Cover and backbone of a pool robot's powered unit, flooded inside. x and y from the rim's middle, +y to the rear; z from the ground, mm.

1. Rim at z = 120: 255 × 372, corners 42. It stands on the base's flat collar. At both ends a lip on the collar, 3 high, 2 thick and 3.2 in from the edge, locates it; a 5 mm slot in the middle of the rear lip takes a key.
2. Carrying handle: forks with 14.5 gaps at x = ±98.75 turn on 4 mm pins at y = -4, z = 191. Each side lifts 75 N. The swing ends 55° either side of upright.
3. With the handle back, a 1.6 mm lock plate on each arm slides to 11.5 from the pin, 3.35 off the arm's mid-plane. Lifting must free it.
4. Swivel head: a ring with a 64.6 spigot and 80 flange seats at (0, 4), z = 178.5.
5. Drive housing, hung by 3.5 mm screws at (±67, -14) and (±67, 60), top z = 146. Its 54 × 42 panel shows at y = 94.
6. Side latches, 202 × 34, pivot at x = ±121, z = 142. Brackets fix with 2.9 mm screws at (±115.6, ±13), z = 138.5, each pulled down with 75 N.
7. Pumped water may enter only through a filter whose flange, 229 wide, tops out at z = 122.
8. Sun, chlorine; 50,000 yearly.

Sun on a large visible part calls for ASA, injection moulded with a 2.5 mm wall. Most features draw straight up or down. Two slides form the holes and notches in the handle's lugs.

The lugs are hollow, so they do not sink, and about 13.4 mm wide at the pin, which leaves the forks roughly 0.5 mm a side. At 75 N the pin bears on two 2.5 mm walls with 75 / (4 × 5) = 3.8 MPa. Posts before and behind each lug have sloping tops that stop the handle at 55°. The notch for the lock plate has a 60° upper ramp, so lifting pushes the plate out and the lock never carries the robot.

The latch openings would let unfiltered water in. Baffles at x = ±110.7 run down to the filter's flange to shut them off from the pump. Walls at y = ±107 close the baffles' ends. The flange bows in to x = ±113 there, so if these walls also stopped at z = 122, each would leave a gap 10 wide and 2 high over the base's collar, 80 mm² in all. From x = ±114 outward they therefore reach down to z = 120.2. The 1 mm left beside the flange and the 0.2 mm over the collar come to about 15 mm² in all, and still let a little unfiltered water in.

Bosses reach down to the drive housing and the brackets. Their screw holes are blind and leave the outside smooth. Eight 2.5 mm holes in the top vent the shell. Left bare, they would let unfiltered water in through 39 mm², so a disc of the filter's mesh, 8 across, is welded to the shell under each. The model still lacks these discs. The outer four holes stand at x = ±46; at ±43 the underside bends within 3 mm of the front pair, and their discs would not lie flat. Wet mesh can hold air back, so a trial in water must show that the shell still floods.

The 0.4 mm gap round the drive's panel would let in more than the bare vents, through about 70 mm². The drive housing's designer is asked to close it with a strip of closed-cell foam, 3 wide and 5 high, glued round the panel's sides with its top at z = 164.5. The shell's underside is flat for 3.6 mm round the opening, at z = 163.5, and squeezes the strip by 1 mm.

The model, in build123d:

```python
"""Shell."""

from functools import cache
from math import cos, hypot, radians, sin, sqrt, tan
from build123d import *

WALL = 2.5
DRAFT, RIB_DRAFT = 1, 0.6
PILOT = 2.3
BOSS = 6.6
BIG_PILOT = 2.8
BIG_BOSS = 7.6
RIM_Z, RIM = 120, (127.5, 186, 42)  # half width, half length, corner radius
TUB = (112, 174.5, 30)
KEY_W = 2  # the unit fits the base one way round only
SKIRT_TOP, CROWN_Z, CROWN = 129, 195, (105.5, 149, 44)
ROOF_APEX, ROOF_ACROSS, ROOF_ALONG = 200.5, 440, 359
ROOF_Y, VALLEY_Y = 8, 16  # both crest behind the middle
VALLEY_Z, VALLEY_R, VALLEY_HALF, VALLEY_LEAN = 174, 845, 82, 27
HUMP_Z, HUMP_R, HUMP_PLAN = 178, 620, [(48, -150), (86, 4, 500), (48, 150)]
SHELL_VENTS = [(46, 104), (49, 28)]  # clear of bends, for the discs of mesh welded under them
HINGE_Y, HINGE_Z, LUG_X, LUG_W, LUG_R, TILT = -4, 191, 98.75, 13.5, 13.5, 55
HINGE_PIN_D = 4
DASH_Y, DASH_Z, DASH_W, DASH_L = 94, 166, 54, 42
LATCH_X = 121
LATCH_Z = 142
LATCH_FACE = 6.5
LATCH_PLAN = [(-101, -20.5, 1), (101, -20.5, 1), (77, 10, 14), (0, 13.5, 1200), (-77, 10, 14)]  # y, z from the pivot
BRACKET_Z = -7
BRACKET_T = 3.5
BRACKET_SCREW = (-5.4, 13)
BAFFLE_X, BAFFLE_Y, FILTER_T = 110.7, 107, 2
BEAD = 3.25
STOP_BAR = (14.3, 19.5)
SLIDER_Y = (22.5, 41)
SLIDER_T = 1.6
SLIDER_TRAVEL = 11
LOCK_RAMP = 60
HEAD_Y = 4
SEAT_Z, SEAT_R, SLEEVE_Z = 178.5, 32.5, 170  # on the shell
POD_Z = 143
POD_WALL = 3
POD_EARS = [(sx * 67, y) for sx in (1, -1) for y in (-18, 56)]
CUT = Mode.SUBTRACT
KEEP = Mode.INTERSECT
SIDES = (1, -1)
FAR = 300


def outline(corners):
    """A closed outline through corners (x, y) or (x, y, radius)."""
    points, ends, edges = [Vector(*c[:2]) for c in corners], [], []
    for i, p in enumerate(points):
        r = corners[i][2] if len(corners[i]) > 2 else 0
        a, b = (points[i - 1] - p).normalized(), (points[(i + 1) % len(points)] - p).normalized()
        half = radians(a.get_angle(b)) / 2
        ends.append((p + a * (r / tan(half)), p + (a + b).normalized() * (r / sin(half) - r), p + b * (r / tan(half))) if r else (p,))
    for here, there in zip(ends, ends[1:] + ends[:1]):
        edges += [Edge.make_three_point_arc(*here)] if len(here) > 1 else []
        edges.append(Edge.make_line(here[-1], there[0]))
    return Wire(edges)


def inset(corners, by):
    """The corners of an outline that lies further in."""
    points, moved = [Vector(*c[:2]) for c in corners], []
    hand = 1 if sum(p.cross(q).Z for p, q in zip(points, points[1:] + points[:1])) > 0 else -1
    for i, p in enumerate(points):
        a, b = (p - points[i - 1]).normalized(), (points[(i + 1) % len(points)] - p).normalized()
        q = p + Vector(-a.Y - b.Y, a.X + b.X) * (hand * by / (1 + a.dot(b)))
        r = corners[i][2] if len(corners[i]) > 2 else 0
        moved.append((q.X, q.Y, r and max(r - by * (1 if hand * a.cross(b).Z > 0 else -1), 0.3)))
    return moved


def rect(w, l, r=0, at=(0, 0)):
    return [(at[0] + sx * w / 2, at[1] + sy * l / 2, r) for sx, sy in ((-1, -1), (1, -1), (1, 1), (-1, 1))]


def span(x0, x1, y0, y1, r=0):
    return rect(abs(x1 - x0), abs(y1 - y0), r, ((x0 + x1) / 2, (y0 + y1) / 2))


def mirrored(half):
    """The corners of an outline that is symmetric about its second axis."""
    return half + [(-c[0], *c[1:]) for c in half[::-1] if c[0]]


def prism(corners, z0, z1, draft=0, plane=Plane.XY):
    """The outline at z0, carried to z1 and leaning in on the way by the draft."""
    start = plane.offset(z0) * outline(corners)
    if not draft:
        return Solid.extrude(Face(start), plane.z_dir * (z1 - z0))
    return Solid.make_loft([start, plane.offset(z1) * outline(inset(corners, abs(z1 - z0) * tan(radians(draft))))], ruled=True)


def post(d, z0, z1, at=(0, 0), draft=0, plane=Plane.XY):
    """A round boss or hole of diameter d at z0, narrowing toward z1 by the draft."""
    foot = Plane(plane.from_local_coords((*at, z0)), plane.x_dir, plane.z_dir * (1 if z1 > z0 else -1))
    high = abs(z1 - z0)
    return Solid.make_cone(d / 2, d / 2 - high * tan(radians(draft)), high, foot) if draft else Solid.make_cylinder(d / 2, high, foot)


def pilot(d, z0, z1, at):
    """The hole that a screw cuts its thread in, drawn from its mouth at z0."""
    return post(d + 0.1, z0, z1, at, RIB_DRAFT)


def rib(a, b, thick, z0, z1, draft=RIB_DRAFT):
    """A wall from a to b, this thick at its free edge z0 and growing toward its root z1."""
    a, b = Vector(*a), Vector(*b)
    side = (b - a).normalized().rotate(Axis.Z, 90) * (thick / 2)
    return prism([(p.X, p.Y) for p in (a - side, b - side, b + side, a + side)], z0, z1, -draft)


def slab(z0, z1):
    return prism(rect(2 * FAR, 2 * FAR), z0, z1)


def across(profile, x0=-FAR, x1=FAR):
    """The profile (y, z) carried along X."""
    return prism(profile, x0, x1, plane=Plane.YZ)


def along(profile, y0=-FAR, y1=FAR):
    """The profile (x, z) carried along Y."""
    return prism(profile, -y1, -y0, plane=Plane.XZ)


def left_right(*solids):
    return [*solids, *(s.mirror(Plane.YZ) for s in solids)]


def fore_aft(*solids):
    return [*solids, *(s.mirror(Plane.XZ) for s in solids)]


def four(*solids):
    return left_right(*fore_aft(*solids))


def quad(x, y):
    return [(sx * x, sy * y) for sx in SIDES for sy in SIDES]


def polar(r, angle):
    return r * cos(radians(angle)), r * sin(radians(angle))


def rim_outline(size, by, z, bow=2, brow=74):
    """The robot's plan, moved in by a distance: bowed sides and ends, which meet its corners at the angles bow and brow."""
    a, b, r = (v - by for v in size)
    (c0, s0), (c1, s1) = polar(1, bow), polar(1, brow)
    p, q = a - r * (c0 - c1), b - r * (s1 - s0)
    side_r = (p * (1 - s1) - q * c1) / ((1 - c0) * (1 - s1) - s0 * c1)
    x, y = a - side_r * (1 - c0) - r * c0, (side_r - r) * s0
    start, middle, end = ((x + u, y + v) for u, v in (polar(r, t) for t in (bow, (bow + brow) / 2, brow)))
    half = [(start[0], -start[1]), (a, 0), start, middle, end, (0, b), (-end[0], end[1]), (-middle[0], middle[1])]
    ring = [(s * u, s * v, z) for s in SIDES for u, v in half]
    return Wire([Edge.make_three_point_arc(ring[i], ring[i + 1], ring[(i + 2) % 16]) for i in range(0, 16, 2)])


def dome(top, r):
    """A ball whose top lies at that height."""
    return Pos(0, 0, top - r) * Rot(0, 90, 0) * Solid.make_sphere(r)


def edges_between(shape, first, second):
    """The edges where a face of the first kind meets one of the second."""
    others = [e for f in shape.faces() if second(f) for e in f.edges()]
    return [e for f in shape.faces() if first(f) for e in f.edges() if any(e.is_same(o) for o in others)]


def latch_window(by):
    """The outline (y, z) of the opening that a latch fills; it runs out through the rim."""
    (y0, z0, _), (y1, z1, _) = LATCH_PLAN[1:3]
    foot = y0 + 30 * (y0 - y1) / (z1 - z0)
    return [(y, z + LATCH_Z, r) for y, z, r in inset([(-foot, z0 - 30), (foot, z0 - 30), *LATCH_PLAN[2:]], -1.5 - by)]


def hinge_pocket(t):
    """The dip in a ridge that the handle's hubs turn in."""
    floor = HINGE_Z - 10.5
    return across(inset([(HINGE_Y - 17, floor, 6), (HINGE_Y + 30, floor, 8), (HINGE_Y + 36, floor + 20), (HINGE_Y - 20, floor + 20)], -t), 60, FAR)


def lug(t):
    foot, r = HINGE_Z - 18 - 3 * t, LUG_R - t
    side = [(HINGE_Y - r - 0.4, foot), (HINGE_Y + r + 0.4, foot), (HINGE_Y + r - 0.2, HINGE_Z + r, r - 0.5), (HINGE_Y - r + 0.2, HINGE_Z + r, r - 0.5)]
    return across(side) & prism(rect(LUG_W - 2 * t + 0.3, FAR, at=(LUG_X, 0)), foot - 1, HINGE_Z + LUG_R + 1, RIB_DRAFT)


@cache
def shell_skin(t):
    """The shell as one solid, a wall of t inside its skin."""
    with BuildPart() as roof:
        with BuildSketch(Plane.XY):
            with BuildLine():
                sag = lambda x: ROOF_ALONG - t - (ROOF_ACROSS - t) + sqrt((ROOF_ACROSS - t) ** 2 - x * x)
                ThreePointArc((-140, sag(140)), (0, sag(0)), (140, sag(140)))
                Polyline((140, sag(140)), (140, 0), (-140, 0), (-140, sag(140)))
            make_face()
        revolve(axis=Axis.X, revolution_arc=180)
    with BuildPart() as valley:
        half = VALLEY_HALF + t / cos(radians(VALLEY_LEAN))
        add(along(mirrored([(half + (z - VALLEY_Z) * tan(radians(VALLEY_LEAN)), z) for z in (SKIRT_TOP, CROWN_Z + 15)])))
        add(Pos(0, VALLEY_Y) * dome(VALLEY_Z - t, VALLEY_R - t), mode=CUT)
        add(Pos(0, HEAD_Y) * dome(HUMP_Z - t, HUMP_R - t) & prism(inset(mirrored(HUMP_PLAN), 1.6 * t), 150, HUMP_Z + 1, 50), mode=CUT)
    with BuildPart() as skin:
        loft([Face(rim_outline(RIM, 0.2 + 1.1 * t, SKIRT_TOP)), Face(rim_outline(CROWN, 1.1 * t, CROWN_Z))], ruled=True)
        add(Pos(0, ROOF_Y, ROOF_APEX - ROOF_ALONG) * roof.part, mode=KEEP)
        crown = lambda f: f.normal_at().Z > 0.8 and f.center().Z < CROWN_Z + 20 and f.geom_type != GeomType.PLANE
        if t < 2:
            fillet(edges_between(skin.part, crown, lambda f: 0.1 < f.normal_at().Z < 0.8), 3.5 - t)
        add(Solid.make_loft([rim_outline(RIM, 1.1 * t, RIM_Z), rim_outline(RIM, 0.2 + 1.1 * t, SKIRT_TOP)], ruled=True))
        add(valley.part, mode=CUT)
        add(left_right(prism(latch_window(1 - 0.6 * t), LATCH_X + LATCH_FACE + 0.6 - t, 112, -32, Plane.YZ) & slab(RIM_Z, FAR)))
        add(left_right(hinge_pocket(t)), mode=CUT)
        add(left_right(lug(t)))
        add(post(2 * (SEAT_R + 9 - t), SEAT_Z - t, SLEEVE_Z, (0, HEAD_Y), -10))
        add(prism(inset(rect(DASH_W + 5, DASH_L + 5, 9, (0, DASH_Y)), -0.6 * t), DASH_Z - t, HUMP_Z + 2, -35), mode=CUT)
    return skin.part


def handle_post():
    """The post behind a lug, whose sloping top the handle comes to rest on; the front one is its mirror image."""
    (y0, z0), (y1, z1) = ((s * sin(radians(TILT)) + BEAD * cos(radians(TILT)), s * cos(radians(TILT)) - BEAD * sin(radians(TILT))) for s in (STOP_BAR[1] - 2.5, STOP_BAR[1] + 0.5))
    side = across([(y0 + 0.2, z0 + 0.14), (y1, z1), (y1 + 1, z1 - 0.5), (y1 + 1.4, -12), (y0 - 0.2, -12)])
    return (side & prism(rect(8.6, 60, at=(LUG_X, 0)), -12, 12, DRAFT)) + rib((LUG_X, LUG_R - 1.5), (LUG_X, y1), 2.4, 5, -11)


def lug_cuts():
    """The hinge pin's hole and the notch that a slider locks into. Lifting by the handle drives the slider back up the notch's ramp, so the lock never carries the robot."""
    tip, top, out = SLIDER_Y[0] - SLIDER_TRAVEL - 0.1, BEAD + SLIDER_T + 0.15, LUG_R + 1
    side = [(tip, BEAD - 0.1), (out, BEAD - 0.1), (out, top + (out - tip) * tan(radians(LOCK_RAMP))), (tip, top)]
    notch = Pos(0, HINGE_Y, HINGE_Z) * Rot(90 - TILT, 0, 0) * across(side, LUG_X - 8, LUG_X + 8)
    return [post(HINGE_PIN_D + 0.25, LUG_X - 8, LUG_X + 8, (HINGE_Y, HINGE_Z), plane=Plane.YZ), notch]


def latch_opening():
    return across(latch_window(0), LATCH_X - 3, FAR)


BRACKET_BOSSES = quad(LATCH_X + BRACKET_SCREW[0], BRACKET_SCREW[1])
BRACKET_TOP = LATCH_Z + BRACKET_Z + BRACKET_T
POD_BOSSES = [(x, HEAD_Y + y) for x, y in POD_EARS]


@cache
def make_shell():
    foot, lid_top = RIM_Z + FILTER_T, POD_Z + POD_WALL
    with BuildPart() as shell:
        add(shell_skin(0))
        add(shell_skin(WALL), mode=CUT)
        add(left_right(latch_opening()), mode=CUT)
        with BuildPart(mode=Mode.PRIVATE) as inside:
            add(left_right(rib((BAFFLE_X, -BAFFLE_Y), (BAFFLE_X, BAFFLE_Y), 1.6, foot, CROWN_Z, 0.55)))
            add(four(rib((BAFFLE_X - 0.5, BAFFLE_Y), (RIM[0] + 2, BAFFLE_Y), 1.4, RIM_Z + 0.2, CROWN_Z) - prism(span(0, TUB[0] + 2, 0, FAR), foot, RIM_Z - 1)))  # beyond the filter's flange they go down to the collar
            add(four(rib((40, TUB[1] - 8), (40, RIM[1]), 1.4, foot + 0.3, CROWN_Z) - prism(span(0, FAR, TUB[1] + 1, FAR), foot + 1.5, foot - 1)))
            add(rib((0, TUB[1] + 4), (0, RIM[1]), KEY_W - 0.4, RIM_Z + 0.4, CROWN_Z))
            add([post(BOSS, BRACKET_TOP, CROWN_Z, at, -RIB_DRAFT) for at in BRACKET_BOSSES])
            add(four(rib((BAFFLE_X, BRACKET_SCREW[1]), (BAFFLE_X + 3, BRACKET_SCREW[1]), 4, BRACKET_TOP, CROWN_Z)))
            add([post(BIG_BOSS, lid_top, CROWN_Z, at, -RIB_DRAFT) for at in POD_BOSSES])
            add(shell_skin(WALL / 2), mode=KEEP)
        add(inside.part)
        add(post(2 * (SEAT_R + WALL), SLEEVE_Z, SEAT_Z - 1, (0, HEAD_Y), -DRAFT))
        add([Pos(0, HINGE_Y, HINGE_Z) * p for p in four(handle_post())])
        add(post(2 * SEAT_R, SLEEVE_Z - 1, SEAT_Z + 1, (0, HEAD_Y), -RIB_DRAFT), mode=CUT)
        add(prism(rect(DASH_W + 0.8, DASH_L + 0.8, 7.4, (0, DASH_Y)), DASH_Z - 4, DASH_Z + 1), mode=CUT)
        add(left_right(*lug_cuts()), mode=CUT)
        add([post(2.5, 155, HUMP_Z + 1, at) for vent in SHELL_VENTS for at in quad(*vent)], mode=CUT)
        add([pilot(PILOT, BRACKET_TOP, BRACKET_TOP + 18, at) for at in BRACKET_BOSSES], mode=CUT)
        add([pilot(BIG_PILOT, lid_top, VALLEY_Z - WALL - hypot(x, y - VALLEY_Y) ** 2 / (2 * VALLEY_R), (x, y)) for x, y in POD_BOSSES], mode=CUT)
    return shell.part


result = make_shell()
```
